This spinning disc breaks plant-protection liquid into droplets under a drone, at up to 6 L/min and 12,000 rpm; 40,000 are needed a year. Its drive is a 6 mm shaft with a flat 2.5 mm from the axis, 9 mm long from its end, and an M3 thread in that end; counting upward from that end, a feed tube of 14.4 mm bore lets the liquid down round the shaft from 13 mm, and a cover cone of 66 mm diameter has its flat lower rim, from 24.8 mm radius outward, at 2 mm. The motor gives 0.15 N·m continuously, and disc and cone must become one piece.

At 12,000 rpm the disc must stay true while wet with chemicals. PBT-GF30 is stiff, takes up little water and moulds the ribs in one shot.

The disc matches the cone at 66 mm. Its rim runs at 0.033 × 1,257 = 41 m/s, and bringing 0.1 kg/s up to that speed takes 0.1 × 0.033² × 1,257 = 0.14 N·m, just inside the motor's rating.

Twenty-four radial vanes, 3 mm high and 1.3 mm thick, run from 17 to 32 mm radius. They carry the liquid round, so it cannot slip on a smooth plate, and share it among 24 channels. Their tops meet the cone's rim and are welded to it.

The hub, 12 mm across at its foot, has a D-shaped bore, so the flat takes the torque. One M3 screw from below pulls the disc against the shaft's end through a 3 mm floor.

CAD program (FreeCAD, mm):

```python
"""Spray disc. z points up; the shaft's end, from which the brief counts, lies at z = -209."""

import FreeCAD as App
import Part
from FreeCAD import Vector
from math import radians, tan

DRAFT = 1.0
FINE_DRAFT = 0.6                      # on faces that guide or seat
SPINNER_SHAFT = 6
DISC_D = 66
DISC_Z = -212
DISC_VANES = 24
VANE_H = 3
Z = Vector(0, 0, 1)


def oblong(w, h, at):
    x, y, z = at
    corners = [Vector(x + i * w / 2, y + j * h / 2, z) for i, j in ((1, 1), (-1, 1), (-1, -1), (1, -1))]
    return Part.makePolygon(corners + corners[:1])


DISC_HUB_TOP, SHAFT_FLAT = DISC_Z + 11, 2.5

r = DISC_D / 2
disc = Part.makeCone(r - 1, r, 2, Vector(0, 0, DISC_Z))
hub = Part.makeCone(6, 5.5, DISC_HUB_TOP - DISC_Z - 2, Vector(0, 0, DISC_Z + 2))
plate = disc.fuse(hub).removeSplitter()
hub_foot = [e for e in plate.Edges if isinstance(e.Curve, Part.Circle) and abs(e.Curve.Radius - 6) < 1e-4]
plate = plate.makeFillet(1, hub_foot)

inset = 2 * VANE_H * tan(radians(DRAFT))
vane = Part.makeLoft([
    oblong(15, 1.3, (r - 8.5, 0, DISC_Z + 2)),
    oblong(15 - inset, 1.3 - inset, (r - 8.5, 0, DISC_Z + 2 + VANE_H)),
], True, True)
vanes = [vane.rotated(Vector(0, 0, 0), Z, k * 360 / DISC_VANES) for k in range(DISC_VANES)]
plate = plate.multiFuse(vanes).removeSplitter()

slope = tan(radians(FINE_DRAFT))
bore_r = SPINNER_SHAFT / 2 + 0.01
bore = Part.makeCone(bore_r, bore_r + 9 * slope, 9, Vector(0, 0, DISC_Z + 3))
# everything beyond the shaft's flat, which leans outwards by the draft
flat = Part.Face(Part.makePolygon([
    Vector(SHAFT_FLAT + 0.01 - slope, -10, DISC_Z + 2),
    Vector(10, -10, DISC_Z + 2),
    Vector(10, -10, DISC_Z + 13),
    Vector(SHAFT_FLAT + 0.01 + 10 * slope, -10, DISC_Z + 13),
    Vector(SHAFT_FLAT + 0.01 - slope, -10, DISC_Z + 2),
])).extrude(Vector(0, 20, 0))
bore = bore.cut(flat)
plate = plate.cut(bore).cut(Part.makeCylinder(3.4 / 2, 3, Vector(0, 0, DISC_Z)))

result = plate
Part.show(result)
```
